Three servo motors drive a robot's wrist through spur gears that run in grease inside the elbow casing. This part closes the casing's rear and carries the motors. Coordinates (across, up) are from the gear axis.

- Motors: centres 90 mm from the axis at 90, 210 and 330°; flange 130 mm square, pilot Ø110 x 4, four M8 on Ø145, 10 kg each. Their faces stand 25 mm behind the casing's face.
- Each motor goes in with its pinion fitted, up to Ø76.
- A Ø28 x 7 bearing on the axis, 7 to 14 mm behind the casing's face, must be free to slide. In front of it turns a gear's hub, Ø28, which reaches 3 mm behind the casing's face, and its circlip 4 mm.
- Casing: M8 threads at (0, -101), (±144, -45), (±120, 36), (±80, 94); 8 mm pins at (±100, 65), of which the one at (100, 65) has a diamond head. Its machined face spans ±162 across and -116 to 167 up; its upper corners slope from (±162, 40) to (±78, 164).
- Grease is filled and drained between the motors.
- The arm carries the part, so mass counts. 400 a year.

Gear centres depend on this plate, so all seats are machined in a stiff, light casting: A356, sand cast flat, heat-treated to T6 and milled on both sides.

The motor faces fix the thickness at 25 mm. Each motor has a Ø110 pilot recess, 5 mm deep, and a Ø84 opening that passes the Ø76 pinion. The M8 motor threads are blind, so grease can't creep out along them.

The middle bearing sits in a Ø28 bore, 16.5 mm deep from the front, with room to slide. The bore's first 5 mm are widened to Ø32, to clear the gear's hub. The 8.5 mm left behind it closes the plate.

Two of the seven casing screws lie partly under motor flanges. All heads are therefore sunk 10 mm deep, and the plate is screwed on before the motors. Two tapered grease ports open in the gaps between the flanges.

The part in FreeCAD (millimetres):

```python
"""Motor plate. The origin lies on the gear axis, in the motors' face; z points into the casing, whose face is at z = 25."""

import math
import FreeCAD as App
import Part
from FreeCAD import Vector

X, Y, Z, O = Vector(1, 0, 0), Vector(0, 1, 0), Vector(0, 0, 1), Vector(0, 0, 0)


def ring(pcd, angles, centre=O, u=X, v=Y):
    """Points on a bolt circle; a number gives that many, evenly spaced and half a step off u."""
    if isinstance(angles, int):
        angles = [(k + 0.5) * 360 / angles for k in range(angles)]
    return [centre + (u * math.cos(math.radians(a)) + v * math.sin(math.radians(a))) * (pcd / 2) for a in angles]


DRAFT = 1.2
STOCK = 3
LEAD = 0.5
# M8 screws
SCREW = 8
PITCH = 1.25
TAP_DRILL = 6.8
CLEARANCE = 9
COUNTERBORE = 15
PORT_THREAD = 9.7
PORT_DRILL = 8.8
PORT_DEPTH = 10
BEARING_6902 = (15, 28, 7)
MOTOR_PILOT = 110
MOTOR_BOLTS = ring(145, 4)
MOTOR_BOLT_LENGTH = 25
MOTOR_BOLT_GRIP = 12
PLATE_THICK = 25
PLATE_OUTLINE = [(156, -114, 26), (156, 38, 46), (74, 159, 26), (-74, 159, 26), (-156, 38, 46), (-156, -114, 26)]
WRIST_MOTORS = ring(180, [90, 210, 330])
PLATE_SCREWS = [Vector(u, v, PLATE_THICK) for u, v in [(0, -101), (144, -45), (120, 36), (80, 94), (-80, 94), (-120, 36), (-144, -45)]]
PLATE_SCREW_GRIP = 15
PLATE_SCREW_SUNK = 11
PLATE_DOWELS = [Vector(x, 65, PLATE_THICK) for x in (-100, 100)]
DOWEL = 8
DOWEL_DEPTH = 11
PLATE_PORTS = [Vector(0, -70, 0), Vector(74, 30, 0)]


def outline(corners, z, inset):
    """A polygon with rounded corners at height z, drawn in by inset."""
    points = [Vector(u, v, z) for u, v, _ in corners]
    arcs = []
    for i, (_, _, radius) in enumerate(corners):
        p = points[i]
        back = (points[i - 1] - p).normalize()
        ahead = (points[(i + 1) % len(points)] - p).normalize()
        half = back.getAngle(ahead) / 2
        middle = (back + ahead).normalize()
        centre = p + middle * (radius / math.sin(half))
        tangent = radius / math.tan(half)
        scale = (radius - inset) / radius
        start = centre + (p + back * tangent - centre) * scale
        end = centre + (p + ahead * tangent - centre) * scale
        arcs.append((start, centre - middle * (radius - inset), end))
    edges = []
    for i, (start, mid, end) in enumerate(arcs):
        edges.append(Part.Arc(start, mid, end).toShape())
        edges.append(Part.LineSegment(end, arcs[(i + 1) % len(arcs)][0]).toShape())
    return Part.Wire(edges)


def turned(profile, points, way):
    """Revolves (radius, height) points about way, at each of a list of points."""
    corners = [Vector(r, 0, h) for r, h in profile]
    solid = Part.Face(Part.makePolygon(corners + corners[:1])).revolve(O, Z, 360)
    tools = []
    for p in points:
        tool = solid.copy()
        tool.Placement = App.Placement(p, App.Rotation(Z, way))
        tools.append(tool)
    return tools


def seat(steps, points, way):
    """A stepped bore in a face that looks along way: (diameter, depth) for each step."""
    profile, top = [], 0
    for d, depth in steps:
        profile += [(d / 2 + LEAD, -top), (d / 2, -top - LEAD), (d / 2, -depth)]
        top = depth
    return turned(profile + [(0, -top), (0, 0)], points, way)


def drill_point(d, depth):
    return [(d / 2, -depth), (0, -depth - 0.3 * d)]


def reamer_drill(d):
    return round(d - (0.2 if d <= 13 else 0.5), 1)


def ream(points, way):
    """Dowel holes, with a lead-in and the drilled hole under them."""
    r, drilled = DOWEL / 2, reamer_drill(DOWEL)
    return turned([(0, 0), (r + LEAD, 0), (r, -LEAD), (r, -DOWEL_DEPTH), (drilled / 2, -DOWEL_DEPTH), *drill_point(drilled, DOWEL_DEPTH + 1)], points, way)


def tap(points, way):
    """Tapped holes: blind ones are drilled three pitches deeper than their thread."""
    r, depth = SCREW / 2, math.ceil(MOTOR_BOLT_LENGTH - MOTOR_BOLT_GRIP + 2 * PITCH)
    return turned([(0, 0), (r, 0), (r, -depth), (TAP_DRILL / 2, -depth), *drill_point(TAP_DRILL, depth + 3 * PITCH)], points, way)


def clear(points, way):
    """Clearance holes, with their counterbores."""
    r, wide, top = CLEARANCE / 2, COUNTERBORE / 2, PLATE_SCREW_GRIP + PLATE_SCREW_SUNK
    return turned([(0, 0), (r, 0), (r, PLATE_SCREW_GRIP), (wide, PLATE_SCREW_GRIP), (wide, top), (0, top)], points, way)


def port(points, way):
    """Grease ports."""
    r = PORT_THREAD / 2
    return turned([(0, 8), (r, 8), (r, -PORT_DEPTH), (PORT_DRILL / 2, -PORT_DEPTH), *drill_point(PORT_DRILL, PLATE_THICK + 1)], points, way)


# The cast sides narrow toward -z from the raw face, STOCK above the machined one
slope = math.tan(math.radians(DRAFT))
plate = Part.makeLoft([outline(PLATE_OUTLINE, z, (PLATE_THICK + STOCK - z) * slope) for z in (PLATE_THICK, 0)], True, True)

cuts = seat([(MOTOR_PILOT, 5), (84, PLATE_THICK + 1)], WRIST_MOTORS, -Z)
cuts += seat([(32, 5), (BEARING_6902[1], 16.5)], [Z * PLATE_THICK], Z)  # the middle bearing floats; the wider step clears the gear's hub
for at in WRIST_MOTORS:
    cuts += tap([at + p for p in MOTOR_BOLTS], -Z)
cuts += clear(PLATE_SCREWS, -Z)
cuts += ream(PLATE_DOWELS, Z)
cuts += port(PLATE_PORTS, -Z)

result = plate.cut(cuts)
Part.show(result)
```
